A motorized valve for water mains swings its disc through a quarter-turn worm gearbox. This part is the gearbox's worm. Distances run along its axis, either way from its point nearest the wheel's axis.

- Wheel: 48 teeth, module 4, cut for a single-start right-hand worm of 48 mm pitch diameter; centre distance 120 mm.
- Taper roller bearings, 30 × 62 × 21.25 mm, lie at 94.75 to 116 mm on both sides and take thrust both ways.
- Drive end: a 30 mm lip seal at 119 to 126 mm, then a coupling hub from 130 mm, with a 25 mm bore and an 8 × 7 mm key.
- The worm enters endwise through the 62 mm bearing bores, with the wheel in place.
- Torque: 160 N m when the motor trips; rarely 260 N m, when someone forces the handwheel.
- The disc must stay put without power.
- Runs in grease at 23 rpm.
- 400 a year.

Holding the disc without power decides the lead angle. One start of module 4 on 48 mm gives atan(4/48) = 4.8°, which holds as long as friction stays above about 0.08.

The worm is turned from 42CrMo4 and its thread milled. Nitriding then hardens the flanks against wear, and the bearing, seal and hub seats are ground last.

The thread is 56 mm over its tips, so it passes the 62 mm bores with 3 mm to spare all round and can be screwed into mesh. Beside it the shank is 37 mm, just under the thread's 38 mm root, so the cutter runs out freely. The same shank gives each bearing a shoulder 3.5 mm high.

Half-round grooves, 2 mm wide, let the grinding wheel run out at the shoulders. The one at the hub leaves 23 mm, the smallest section that carries the full torque: 16 × 260,000 / (π × 23³) = 109 MPa in the rare overload, which this steel bears easily.

Two corners are shaped by what has to pass or seat there. The free lip of a 30 mm seal is about 29 mm wide and could catch on a small chamfer that ends at 29.4 mm. So the seal's journal tapers to 27.5 mm over its last 3 mm, from 127 to 130 mm, which starts 1 mm beyond the fitted seal and leaves the hub a shoulder 1.25 mm high. The keyseat's floor has corners of 0.2 mm radius, because a standard 8 × 7 mm key is chamfered by only 0.25 to 0.4 mm and would ride on corners of 0.5 mm.

The model, in FreeCAD:

```python
"""Gearbox worm."""

from math import cos, pi, radians, tan

import FreeCAD as App
import Part
from FreeCAD import Vector

SECTOR_MODULE = 4
WORM_D = 48
WORM_L = 76
WORM_SHANK = 37
TAPER_BEARING, TAPER_SEAT = (30, 62, 21.25), 116  # ISO 355 32206
CLAW_FROM = 130
CLAW_TO = 166
CLAW_BORE = 25
CLAW_KEY = (8, 7, 32)
CLAW_KEY_AT = 148.5
SEAL_TAPER = (3, 27.5)  # lets the seal's lip slide onto its journal: length, small diameter
UNDERCUT = 2  # width of the half-round groove at a ground shoulder
CENTRE_HOLE = 3.5  # depth of the 60 degree cone
M5 = 0.02
G6 = -0.02
KEY_DEPTH = {8: 4, 14: 5.5}  # ISO 773: depth in the shaft, by the key's width
KEY_CORNER = {8: 0.2, 14: 0.3}  # radius at the keyseat's floor, by the key's width: less than the key's smallest chamfer


def turned(points):
    """Revolves a half section of (along, radius) points; two more numbers give a point on an arc that leads there."""
    edges = []
    last = points[-1]
    for point in points:
        start, stop = Vector(0, last[1], last[0]), Vector(0, point[1], point[0])
        if len(point) == 4:
            edges.append(Part.Arc(start, Vector(0, point[3], point[2]), stop).toShape())
        else:
            edges.append(Part.LineSegment(start, stop).toShape())
        last = point
    return Part.Face(Part.Wire(edges)).revolve(Vector(0, 0, 0), Vector(0, 0, 1), 360)


def undercut(d, shoulder, way):
    """Run-out for the grinding wheel, where a journal that points that way along z meets its shoulder."""
    middle = (shoulder + way * UNDERCUT / 2, d / 2 - UNDERCUT / 2)
    ends = [(shoulder, d / 2), (shoulder + way * UNDERCUT, d / 2)]
    first, last = ends[::way]
    return [first, last + middle]


def keyseat(d, key, level):
    """ISO 773 seat in a shaft along z, on its -x side."""
    floor = KEY_DEPTH[key[0]] - d / 2
    r = key[0] / 2
    low, high = level - key[2] / 2 + r, level + key[2] / 2 - r
    slot = Part.Wire([
        Part.LineSegment(Vector(floor, r, low), Vector(floor, r, high)).toShape(),
        Part.Arc(Vector(floor, r, high), Vector(floor, 0, high + r), Vector(floor, -r, high)).toShape(),
        Part.LineSegment(Vector(floor, -r, high), Vector(floor, -r, low)).toShape(),
        Part.Arc(Vector(floor, -r, low), Vector(floor, 0, low - r), Vector(floor, r, low)).toShape(),
    ])
    pocket = Part.Face(slot).extrude(Vector(-d - floor, 0, 0))
    return pocket.makeFillet(KEY_CORNER[key[0]], [e for e in pocket.Edges if e.CenterOfMass.x > floor - 0.01])


def thread_gap(module, pitch_d, length):
    """The gap in a single-start worm of 20 degrees about z, run out past both ends; it faces +x at z = 0."""
    lead, root, tip = pi * module, pitch_d / 2 - 1.25 * module, pitch_d / 2 + module
    narrow, wide = (lead / 4 + k * module * tan(radians(20)) for k in (-1.25, 1.25))
    turns = int(length / 2 / lead) + 2
    path = Part.makeLongHelix(lead, 2 * turns * lead, pitch_d / 2, 0)
    corners = [(-narrow, root), (narrow, root), (wide, tip + module / 4), (-wide, tip + module / 4), (-narrow, root)]
    profile = Part.makePolygon([Vector(x, 0, z) for z, x in corners])
    gap = Part.Wire(path).makePipeShell([profile], True, True)
    return gap.translated(Vector(0, 0, -turns * lead))


root, shoulder, journal, end = WORM_SHANK / 2, TAPER_SEAT - TAPER_BEARING[2], (TAPER_BEARING[0] + M5) / 2, (CLAW_BORE + G6) / 2
tip, half = WORM_D / 2 + SECTOR_MODULE, WORM_L / 2
fillet = SECTOR_MODULE / 2
bend = fillet * (1 - cos(radians(45)))
centre = CENTRE_HOLE * tan(radians(30))

worm = turned(
    [(CENTRE_HOLE - TAPER_SEAT, 0), (-TAPER_SEAT, centre), (-TAPER_SEAT, journal - 1), (1 - TAPER_SEAT, journal)]
    + undercut(2 * journal, -shoulder, -1)
    + [(-shoulder, root), (-half - fillet, root), (-half, root + fillet, -half - bend, root + bend), (-half, tip)]
    + [(half, tip), (half, root + fillet), (half + fillet, root, half + bend, root + bend), (shoulder, root)]
    + undercut(2 * journal, shoulder, 1)
    + [(CLAW_FROM - SEAL_TAPER[0], journal), (CLAW_FROM, SEAL_TAPER[1] / 2)]
    + undercut(2 * end, CLAW_FROM, 1)
    + [(CLAW_TO - 1, end), (CLAW_TO, end - 1), (CLAW_TO, centre), (CLAW_TO - CENTRE_HOLE, 0)]
)
worm = worm.cut(thread_gap(SECTOR_MODULE, WORM_D, WORM_L))
worm = worm.cut(keyseat(CLAW_BORE, CLAW_KEY, CLAW_KEY_AT))

result = worm
Part.show(result)
```
